A takeout robot stands on a moulding machine's platen, and this upright carries its long traverse beam. Measured from the centre of the foot plate's top face, x along the beam: the foot plate is 350 x 190 mm with M16 bolts at x ±150, y ±70 that need a socket; a 136 mm wide head plate lies at z = 309; and two 15 mm upright webs, one on each side along x, butt against the column in the plane y = 0. It passes about 2.6 kN of weight, 2 kNm of bending along the beam and 0.4 kNm across it, indoors, in 300 robots a year.

Bending comes from two directions and the arms' reach magnifies any lean, so a closed section suits better than a plate or channel. I take rectangular tube in S235, 180 x 100 mm with a 12 mm wall. The 180 mm side lies along the beam, where the moment is five times larger, and the 100 mm faces meet the webs.

Section moduli are about 250 and 173 cm³, so the stress is 2,000/250 + 400/173 ≈ 10 MPa. Stiffness, not strength, sets the section.

At 100 mm wide it stays inside the head plate, with 18 mm each side for the weld, and leaves the platen bolts free. The tube is sawn square to 309 mm and needs no other machining, provided that foot and head plate are faced after welding. It is painted with the finished pedestal.

The model, in build123d:

```python
"""Column."""

from build123d import *

COLUMN_L, COLUMN_W, COLUMN_H, COLUMN_WALL, COLUMN_R = 180, 100, 309, 12, 20
Z = Vector(0, 0, 1)


def along_z(face, z0, z1, mode=Mode.ADD):
    extrude(Plane.XY.offset(z0) * face, z1 - z0, dir=Z, mode=mode)


def tube_section(w, h, wall, r):
    with BuildSketch() as section:
        RectangleRounded(w, h, r)
        RectangleRounded(w - 2 * wall, h - 2 * wall, r - wall, mode=Mode.SUBTRACT)
    return section.sketch


with BuildPart() as column:
    along_z(tube_section(COLUMN_L, COLUMN_W, COLUMN_WALL, COLUMN_R), 0, COLUMN_H)

result = column.part
```
